Two parallel steel plates carry the bearings of a belt drive, one bearing of each shaft in each plate. The plates are 3 mm thick, with 32 mm between their inner faces, and other spacers already screw them together. What is missing is a part that sets one plate exactly opposite the other, so that the bearings line up. Each plate has two 8 mm H8 holes for it, about 436 mm apart, each of which may lie up to 0.04 mm off its true place (a position zone of 0.08 mm), and nothing may stand out past the plates' outer faces. A running belt passes about 19 mm from the part's axis. Technicians must be able to part the plates by hand. The drive needs two, or 3,000 a year, in a dry, closed housing.

Alignment is the whole job here, since other spacers do the clamping. The post therefore has no thread, only two shoulders and two accurate spigots. I turn it from free-cutting bright bar and zinc-plate it.

The spigots are 7.98 mm to h7. In an 8 mm H8 hole that leaves between 0.02 and 0.06 mm of play: close enough to register the plates, and loose enough to part them by hand, provided that one of the four holes is a slot. With four round holes the plates could jam or fail to go on: their hole spacings can differ by 0.16 mm, and at the tightest fit two posts take up only 0.04 mm of that. I therefore ask the plates' designer to make one hole in one plate a slot, 8 mm wide to H8 and 8.5 ± 0.2 mm long, that points at the same plate's other hole. Even at its shortest, 8.3 mm, it lets a 7.98 mm spigot move 0.16 mm either way, which covers the whole difference. Across its length it fits as closely as a hole, so it still keeps the plates from turning, and both posts can be the same. Each spigot is 2.8 mm long, so it ends 0.2 mm inside the 3 mm plate, and a 0.5 mm chamfer helps it find the hole.

The body is 14 mm across and 32 mm between shoulders. Inside its chamfers, that gives each plate a 2.5 mm wide ring to rest on (about 2.2 mm at the ends of the slot) and keeps the post captive once the plates are closed. It also leaves almost 12 mm to the belt. Both ends are alike, so it can't go in the wrong way round.

The part in CadQuery (millimetres):

```python
"""Register post. Its two spigots set the carriers, and so the bearings, in line."""

import cadquery as cq

LEAD_IN = 0.5
PIN_PRESS = 0.02
CARRIER_Z = 16
SPACER_D = 14
REGISTER_D = 8
SPIGOT_L = 2.8

spacer = (
    cq.Workplane("XY")
    .cylinder(2 * CARRIER_Z, SPACER_D / 2)
    .edges("%CIRCLE")
    .chamfer(LEAD_IN)
)
spigots = (
    cq.Workplane("XY")
    .cylinder(2 * (CARRIER_Z + SPIGOT_L), (REGISTER_D - PIN_PRESS) / 2)
    .edges("%CIRCLE")
    .chamfer(LEAD_IN)
)

result = spacer.union(spigots)
```
